An action camera of 74 g sits in an open cradle on a drone, pushed forward by a foam pad behind it. Something must hold it in from the front and still let crews take it out with one small hand tool. The lens barrel is 22.6 mm across and stands 7 mm out of the flat camera face. From the lens's centre, the cradle has M2 threads 16 mm above and 32 mm below, in lugs level with that face. When the camera looks straight down at full thrust, it pulls with 1.5 N. The wide picture must stay free. It is used outdoors, and 3,000 are needed a year.

The clamp spans 48 mm between its screws and must press evenly against the foam, so it is moulded in stiff PA6-GF30. It is a flat plate, 2.4 mm thick, that lies on the camera's face and on both lugs.

A ring round the lens rises to 5 mm. It locates the camera by its barrel, yet stays 2 mm behind the lens's front and so out of the picture. The bore is 22.8 mm at the front and widens by 1° a side toward the back. It slips over the barrel easily and leaves the mould's core.

The plate is 30 mm wide round the lens and narrows to a rounded ear at each 2.2 mm screw hole. A 13 x 4.4 mm slot lightens the longer, lower leg. The ring's rim has six small notches. The back is flat and forms the parting face, so the mould needs no slides.

The model, in build123d:

```python
"""Lens clamp. Lies on z = 0, round the lens."""

import math
from build123d import *

DRAFT = 1
LENS_X = -10.3
LENS_Z = 8
LENS_D = 22.6
LUG_Z = 24
BASE = (Align.CENTER, Align.CENTER, Align.MIN)


def tan(angle):
    return math.tan(math.radians(angle))


def polar(radius, angle):
    return radius * math.cos(math.radians(angle)), radius * math.sin(math.radians(angle))


def outline(points, radius=0, mirrored=False):
    """A closed polygon; mirrored: the points are its right half."""
    points = list(points) + [(-x, y) for x, y in reversed(points) if mirrored and x]
    if sum(a[0] * b[1] - a[1] * b[0] for a, b in zip(points, points[1:] + points[:1])) < 0:
        points.reverse()
    with BuildSketch() as sketch:
        Polygon(*points, align=None)
        if radius:
            fillet(sketch.vertices(), radius)
    return sketch.sketch


def posts(places, d, start, end, draft=DRAFT, mode=Mode.ADD, plane=Plane.XY):
    """Round bosses or holes, d across at start."""
    radii = (d / 2, d / 2 - abs(end - start) * tan(draft))[:: 1 if end > start else -1]
    with Locations(*[plane.location * Pos(x, y, min(start, end)) for x, y in places]):
        if draft:
            Cone(*radii, abs(end - start), align=BASE, mode=mode)
        else:
            Cylinder(d / 2, abs(end - start), align=BASE, mode=mode)


def turned(profile, mode=Mode.ADD, plane=Plane.XZ):
    """The (radius, height) profile revolved about the plane's y axis."""
    revolve((plane * outline(profile)).faces(), Axis(plane.origin, plane.y_dir), mode=mode)


LUGS = [(LENS_X, -LUG_Z), (LENS_X, LUG_Z)]
CLAMP_THICK, CLAMP_HIGH, CLAMP_EAR = 2.4, 5, 3.4

ends = [(0, z - LENS_Z) for _, z in LUGS]
with BuildPart() as clamp:
    with BuildSketch():
        Circle(15)
        add(outline([(CLAMP_EAR, ends[0][1]), (4.2, -22.5), (12.2, -8.5), (7, 12.5), (3, ends[1][1] + 0.8)], mirrored=True))
        with Locations(*ends):
            Circle(CLAMP_EAR)
            Circle(1.1, mode=Mode.SUBTRACT)
        with Locations((0, -21)):
            SlotOverall(13, 4.4, rotation=90, mode=Mode.SUBTRACT)
    extrude(amount=CLAMP_THICK)
    turned([(0, 1), (13.6, 1), (13.4, 4.4), (12.8, CLAMP_HIGH), (0, CLAMP_HIGH)])
    posts([(0, 0)], LENS_D + 0.2, CLAMP_HIGH, 0, -DRAFT, Mode.SUBTRACT)
    posts([polar(14, angle) for angle in range(25, 360, 60)], 2.2, CLAMP_THICK + 0.6, CLAMP_HIGH + 1, -3, Mode.SUBTRACT)  # notches in the rim

result = clamp.part
```
